An idler wheel turns on two 6001 ball bearings, 12 x 28 x 8 mm, on a fixed 12 mm rod. The bearings' outer rings sit against a shoulder in the wheel that keeps them 12 mm apart. An end screw clamps the inner rings along the rod with up to 6 kN.

Design the part between the inner rings:
- It passes the clamping force from one inner ring to the other, without loading the balls sideways.
- It touches only the inner rings, which are about 17 mm across at their faces.
- It slides over the rod by hand.
- The wheel works under water, and some water may get past the bearings.
- 100 are needed each year.

The length decides whether these bearings live. It must equal the 12 mm between the outer rings, or tightening the end screw would load the balls sideways. A turned ring with both faces square to its bore gives that directly.

The outside is 15 mm, safely within the 17 mm faces of the inner rings. The bore is 12.2 mm, so it slides freely on the rod. Edge breaks of only 0.2 mm leave a contact face from 12.6 to 14.6 mm, about 43 mm². At 6 kN that is 140 MPa.

Stainless 316 carries this below its yield of about 205 MPa and bears the water. Acetal would creep under such a load, and the clamp would go slack.

CAD program (OpenSCAD, mm):

```openscad
// Idler spacer.

$fn = 96;

IDLER_WEB = [124, 152];
SHAFT_D = 12;
BEARING_W = 8;
COLLAR_D = 15;

outer = COLLAR_D;
bore = SHAFT_D + 0.2;
z0 = IDLER_WEB[0] + BEARING_W;
z1 = IDLER_WEB[1] - BEARING_W;
lead = 0.2;


// Rectangle from the origin with all four corners chamfered.
module chamfered_rect(width, height, chamfer) {
    hull() {
        translate([chamfer, 0])
            square([width - 2 * chamfer, height]);
        translate([0, chamfer])
            square([width, height - 2 * chamfer]);
    }
}


// Ring with a lead-in at both ends, outside and in the bore.
translate([0, 0, z0])
    rotate_extrude()
        translate([bore / 2, 0])
            chamfered_rect((outer - bore) / 2, z1 - z0, lead);
```
